Closing the foot of a battery-driven cat toy and housing its cells is the job of this part, 60,000 a year; all positions are in mm from the foot's centre on the floor, z up. It fits an oval rim of 116 x 123 inside, is held by ST2.2 x 6.5 screws into lugs at (±46, ±20) that seat at z = 5.5, and stands on four 10 x 2 rubber pads. Four AA cells stand upright, 15 apart round (0, 6), plus and minus alternating, between 0.3 mm contact strips, each pushed by a 5.4 N spring pressed to 4.4 mm; below them comes a door 35 square, its inner face at z = 4.5, with a 12 mm wide tongue at the front and a screw at (0, 29), while a circuit board, 1.6 thick at y = 28.4, needs support under its edge at z = 22. Two of the roof contacts each send a 3 mm wide solder tab and its 1 mm wire up through the bay's roof, in slots centred on (±7.5, 18.2).

Four springs push with 21.6 N in total. If the cell bay were a separate piece, its fastenings would carry that, so I mould bay and plate as one in ABS, and only this piece and the door with its screw are strained. The plate is 2 mm thick and leaves 0.3 mm to the rim all round. Low ribs, 1.3 mm thick, run out from the door opening to stiffen it.

The bay has 1.5 mm walls. Four ribs and a cross hang 40 mm down from its roof and keep the cells apart. The roof contacts sit on 1.6 mm studs, whose ends are heat-formed into heads, so they need no screws.

Screw heads are 1.83 mm high and sink into cups 2.5 mm deep, clear of the floor. A pocket beside the bay leaves a ledge for the door's tongue. Two upright ledges, 18 mm apart, carry the board while it is plugged in. Polarity signs are sunk 0.3 mm beside the cells.

The model, in CadQuery:

```python
"""Base plate. The bay is part of it, so that the cell springs strain only bay and door."""

import math
import cadquery as cq

WALL = 2
DRAFT = 1  # degrees
FINE_DRAFT = 0.6  # on the bay's ribs, the board's ledges and the door opening
FLOOR_GAP = 1.5  # the pads lift the rim
FOOT_HALF_WIDTH, FOOT_HALF_LENGTH = 60, 63.5
BUTTON_Z = 38
SCREW_LENGTH = 6.5
PILOT_D, CLEAR_D, BOSS_D, COUNTERBORE_D, LEAD_IN = 1.75, 2.6, 4.6, 5.2, 0.3
SLOT_PLAY = 0.3
STRIP_T = 0.3
BAY_Y = 6
CELL_PITCH = 15
CELL_LENGTH = 50.3
BAY_WALL = 1.5
BAY_RIB = 2.7
BAY_RIB_DEPTH = 40
CELL_SPRING_FITTED = 4.4
STUD_D = 1.6
STUD_HEAD_D = 3
STUD_HEAD = 0.6
STUD_PITCH = 4.6
TERMINAL_STUD = 5.4
TERMINAL_BEND = 4.7
TERMINAL_TAB_WIDTH = 3
DOOR_T = 3  # stiff enough for the four springs
BASE_TOP, DOOR_TOP = FLOOR_GAP + WALL, FLOOR_GAP + DOOR_T
ROOF_Z = DOOR_TOP + 2 * STRIP_T + CELL_LENGTH + CELL_SPRING_FITTED
BOX_SIDE, MOUTH_Z = 2 * (CELL_PITCH + BAY_WALL), DOOR_TOP + 0.3
SIGN_X, SIGN, SIGN_STROKE, SIGN_DEPTH = 23.5, 5, 1.2, 0.3  # the polarity sign beside each cell
BASE_PLAY = 0.3
BASE_SCREW_X = 46
BASE_SCREW_Y = 20
SEAT_Z = 5.5
CUP_FLOOR = 1.5
PAD_D, PAD_T, PAD_X, PAD_Y = 10, 2, 34, 36
WELL, WELL_R, COLLAR_TOP, DOOR_PLAY = 35.5, 9.8, MOUTH_Z + WALL, 0.25
DOOR_SCREW_Y, DOOR_EAR_D, TONGUE_WIDTH, TONGUE, TONGUE_T = 23, 8.4, 12, 2, 1.4
BOARD_Y = 28.4
BOARD_T = 1.6
BOARD_BELOW = 16
LEDGE_X = 9
LEDGE_T = 1.5
WIRE_D = 1


def slope(degrees):
    return math.tan(math.radians(degrees))


Z = cq.Vector(0, 0, 1)
ON_BASE = (True, True, False)
CORNERS = [(-1, -1), (1, -1), (1, 1), (-1, 1)]


def post(at, way, d, length, draft=0):
    """A round post or hole of diameter d at its start; it narrows by the draft, or widens if that is negative."""
    if draft:
        return cq.Solid.makeCone(d / 2, d / 2 - length * slope(draft), length, cq.Vector(at), way)
    return cq.Solid.makeCylinder(d / 2, length, cq.Vector(at), way)


def hole(body, at, way, d, depth, lead=LEAD_IN):
    """A cored hole with a lead-in."""
    return body.cut(post(at, way, d, depth)).cut(post(at, way, d + 2 * lead, lead, 45))


def rounded_block(z, side, radius, height):
    """A square block with round corners, which narrows upwards by the draft."""
    outline = cq.Sketch().rect(side, side).vertices().fillet(radius)
    return cq.Workplane(origin=(0, 0, z)).placeSketch(outline).extrude(height, taper=DRAFT)


def hanging_bar(at, length, width, depth, draft):
    """A bar that goes down from its middle at the top and narrows by the draft."""
    shrink = 2 * depth * slope(draft)
    return (
        cq.Workplane(origin=at)
        .rect(length, width)
        .workplane(offset=-depth)
        .rect(length - shrink, width - shrink)
        .loft()
    )


CELLS = [(x * CELL_PITCH / 2, y * CELL_PITCH / 2, x != y) for x, y in CORNERS]  # x, y, plus pole up


def studs(body, spots, way, staked, grip=STRIP_T):
    """Studs that hold the contacts; heat forms their heads."""
    for at in spots:
        body = body.union(post(at, way, STUD_D, grip + (0 if staked else STUD_HEAD * (STUD_HEAD_D / STUD_D) ** 2)))
        if staked:
            body = body.union(post(cq.Vector(at) + way * grip, way, STUD_HEAD_D, STUD_HEAD))
    return body


def bay_room():
    depth = ROOF_Z - MOUTH_Z
    grow = depth * slope(DRAFT)
    return rounded_block(MOUTH_Z, 2 * (CELL_PITCH + grow), CELL_PITCH / 2 + grow, depth)


def battery_bay(staked):
    """The tower for the cells, which rises from the base plate's collar. Its origin lies on the floor under the middle of the bay."""
    top, half = ROOF_Z + BAY_WALL, CELL_PITCH / 2
    grow = (top - MOUTH_Z) * slope(DRAFT)
    bay = rounded_block(MOUTH_Z, BOX_SIDE + 2 * grow, half + BAY_WALL + grow, top - MOUTH_Z)
    bay = bay.union(
        rounded_block(BASE_TOP, WELL + 2 * BAY_WALL + 0.2, WELL_R + BAY_WALL + 0.1, COLLAR_TOP - BASE_TOP)
    )
    ledge = BOARD_Y + 2 * BOARD_T - BAY_Y - CELL_PITCH
    bay = bay.union(
        cq.Workplane(origin=(0, CELL_PITCH + ledge / 2, BASE_TOP))
        .pushPoints([(side * LEDGE_X, 0) for side in (-1, 1)])
        .rect(LEDGE_T, ledge)
        .extrude(BUTTON_Z - BOARD_BELOW - SLOT_PLAY / 2 - BASE_TOP, taper=FINE_DRAFT)
    )  # the board stands on these while it is plugged
    bay = bay.cut(bay_room())

    # four ribs and a cross keep the cells apart
    length = BAY_RIB + BAY_WALL - 0.1
    rib = hanging_bar((CELL_PITCH - BAY_RIB + length / 2, 0, ROOF_Z), length, 1.85, BAY_RIB_DEPTH, FINE_DRAFT)
    for turn in (0, 90, 180, 270):
        bay = bay.union(rib.rotate((0, 0, 0), (0, 0, 1), turn))
    bar = hanging_bar((0, 0, ROOF_Z), 6.1, 1.85, BAY_RIB_DEPTH, FINE_DRAFT)
    for turn in (45, 135):
        bay = bay.union(bar.rotate((0, 0, 0), (0, 0, 1), turn))

    bay = bay.cut(
        cq.Workplane(origin=(0, half + TERMINAL_BEND, ROOF_Z))
        .pushPoints([(-half, 0), (half, 0)])
        .rect(TERMINAL_TAB_WIDTH + 0.3, 2 * WIRE_D)
        .extrude(BAY_WALL)
    )  # for a tab and its wire
    spots = [(x, half - TERMINAL_STUD, ROOF_Z) for x in (-half, half)]
    spots += [(0, -half + k * STUD_PITCH / 2, ROOF_Z) for k in (-1, 1)]
    return studs(bay, spots, -Z, staked)


def door_outline(z, play):
    """The door's rounded square with the ear for its screw, drawn at height z."""
    half, flat = WELL / 2 - play, WELL / 2 - WELL_R
    r = DOOR_EAR_D / 2 + DOOR_PLAY - play
    return (
        cq.Workplane(origin=(0, BAY_Y, z))
        .moveTo(r, half)
        .lineTo(r, DOOR_SCREW_Y)
        .threePointArc((0, DOOR_SCREW_Y + r), (-r, DOOR_SCREW_Y))
        .lineTo(-r, half)
        .lineTo(-flat, half)
        .tangentArcPoint((-half, flat), relative=False)
        .lineTo(-half, -flat)
        .tangentArcPoint((-flat, -half), relative=False)
        .lineTo(flat, -half)
        .tangentArcPoint((half, -flat), relative=False)
        .lineTo(half, flat)
        .tangentArcPoint((flat, half), relative=False)
        .close()
    )


def screw_cup(body, at):
    """Sinks a screw's head above the underside."""
    body = body.cut(post((*at, FLOOR_GAP), Z, COUNTERBORE_D, SEAT_Z - CUP_FLOOR - FLOOR_GAP, DRAFT))
    return body.cut(post((*at, FLOOR_GAP), Z, CLEAR_D, SEAT_Z - FLOOR_GAP))


def tongue_pocket():
    """It comes down beside the bay's wall and leaves a ledge for the door's tongue."""
    width = TONGUE + 0.8
    at = (0, BAY_Y - WELL / 2 + 0.2 - width / 2, COLLAR_TOP + 1)
    return hanging_bar(at, TONGUE_WIDTH + 0.8, width, COLLAR_TOP + 1 - DOOR_TOP + TONGUE_T, DRAFT)


staked = True

inset, ear = WALL + BASE_PLAY, (0, BAY_Y + DOOR_SCREW_Y)
base = (
    cq.Workplane(origin=(0, 0, FLOOR_GAP))
    .ellipse(FOOT_HALF_WIDTH - inset, FOOT_HALF_LENGTH - inset)
    .extrude(WALL)
    .faces(">Z")
    .edges()
    .chamfer(LEAD_IN)
)
base = base.union(battery_bay(staked).translate((0, BAY_Y, 0)))
base = base.union(
    post((*ear, BASE_TOP), Z, DOOR_EAR_D + 2 * (DOOR_PLAY + BAY_WALL), SEAT_Z + CUP_FLOOR - BASE_TOP, DRAFT)
)
base = base.union(post((*ear, SEAT_Z), Z, BOSS_D + 0.2, SCREW_LENGTH + 0.7, DRAFT))

well = door_outline(BASE_TOP, -BAY_WALL / 2).extrude(2.5)
for turn, reach in ((0, 50), (180, 50), (45, 42), (135, 42), (225, 50), (315, 50), (270, 52)):
    rib = (
        cq.Workplane(origin=(WELL / 2 + 0.5, 0, BASE_TOP))
        .box(reach - WELL / 2, 0.65 * WALL, 2.5, centered=(False, True, False))
        .rotate((0, 0, 0), (0, 0, 1), turn)
        .translate((0, BAY_Y, 0))
    )
    base = base.union(rib.cut(well))

base = base.cut(door_outline(FLOOR_GAP, 0).extrude(MOUTH_Z - FLOOR_GAP, taper=FINE_DRAFT))
base = base.cut(post((*ear, MOUTH_Z), Z, DOOR_EAR_D + 0.3, SEAT_Z - MOUTH_Z, DRAFT))
base = hole(base, (*ear, SEAT_Z), Z, PILOT_D, SCREW_LENGTH - 0.5)
base = base.cut(tongue_pocket())

for x, y in CORNERS:
    screw = (x * BASE_SCREW_X, y * BASE_SCREW_Y)
    base = base.union(post((*screw, BASE_TOP), Z, DOOR_EAR_D + 1, SEAT_Z - BASE_TOP, 20))  # cones, as the lugs at x = -46 slide on from the side and ride up them
    base = screw_cup(base, screw)
    base = base.cut(post((x * PAD_X, y * PAD_Y, FLOOR_GAP), Z, PAD_D + 0.5, PAD_T - FLOOR_GAP))

for x, y, plus_up in CELLS:
    spot = (math.copysign(SIGN_X, x), BAY_Y + y, FLOOR_GAP)
    sign = cq.Workplane(origin=spot).box(SIGN, SIGN_STROKE, SIGN_DEPTH, centered=ON_BASE)
    if not plus_up:
        sign = sign.union(cq.Workplane(origin=spot).box(SIGN_STROKE, SIGN, SIGN_DEPTH, centered=ON_BASE))
    base = base.cut(sign)

result = base
```
